A hollow girder carries one side of a lifting platform at the end of a crane, and this part is the side wall of its lower arm. Two walls stand 178 mm apart; 6 mm strips, bent to an inside radius of 14, are welded between them and follow the walls' edges. Measured from the deck's centre and surface, the wall is butt welded to an upper wall along a level seam 250 above, from 1,240 to 1,560 behind. Deck beams stand on the upper strip, 88 below the deck, from 840 behind to 723 ahead. Nothing may hang lower than 350 below the deck. The girder bends with up to 40 kN·m at 1,040 behind the centre, and much less toward its tip. It works outdoors; eight walls are needed a year.

The bending moment sets the depth where the arm leaves the upright. I make it 222 mm there, from 88 to 310 below the deck. With 6 mm walls and strips the box has a section modulus of 323,000 mm³, so 40 kN·m gives 124 MPa. S355 yields at 355, which leaves room for the welds.

From 300 behind the centre the lower edge rises, because the moment falls toward the front; at the tip, 780 ahead, 52 mm of depth are left. The upper edge stays level for the beams. At the rear the wall turns up through a sloping stretch that is deeper than the straight.

Where a strip bends, the wall's corner is rounded to match it: by 20 mm round the outside of a bend, by 14 round the inside. The wall is flat and cut by laser from plate, with no holes, so one shape serves both sides of both girders. It is painted after welding.

The model, in CadQuery:

```python
"""Fork tine."""

import cadquery as cq

DECK_Z = 310  # the deck over the fork's heel
WALL, WALL_BEND = 6, 14  # the girders' plate, and its inside radius
FORK_SPLIT = 250
DECK_T = 8
BEAM = 80
TINE_TOP = -DECK_T - BEAM
FORK_BACK = [(-915, 1460), (-1560, 720), (-1560, 10), (-1260, -DECK_Z)]
FORK_SOLE = [FORK_BACK[-1], (-300, -DECK_Z), (780, -140)]
FORK_THROAT = [(780, TINE_TOP), (-1040, TINE_TOP), (-1240, 130), (-1240, 530)]


def corner(point):
    """Selects the upright edge at a corner (x, y) of the plate."""
    return cq.selectors.NearestToPointSelector((*point, WALL / 2))


BEND_OUT = WALL + WALL_BEND

result = (
    cq.Workplane("XY")
    .polyline([
        (FORK_BACK[2][0], FORK_SPLIT),
        FORK_BACK[2],
        *FORK_SOLE,
        *FORK_THROAT[:3],
        (FORK_THROAT[3][0], FORK_SPLIT),
    ])
    .close()
    .extrude(WALL)
    .edges(corner(FORK_BACK[2]) + corner(FORK_SOLE[1]))
    .fillet(BEND_OUT)
    .edges(corner(FORK_THROAT[1]) + corner(FORK_THROAT[2]))
    .fillet(WALL_BEND)
)
```
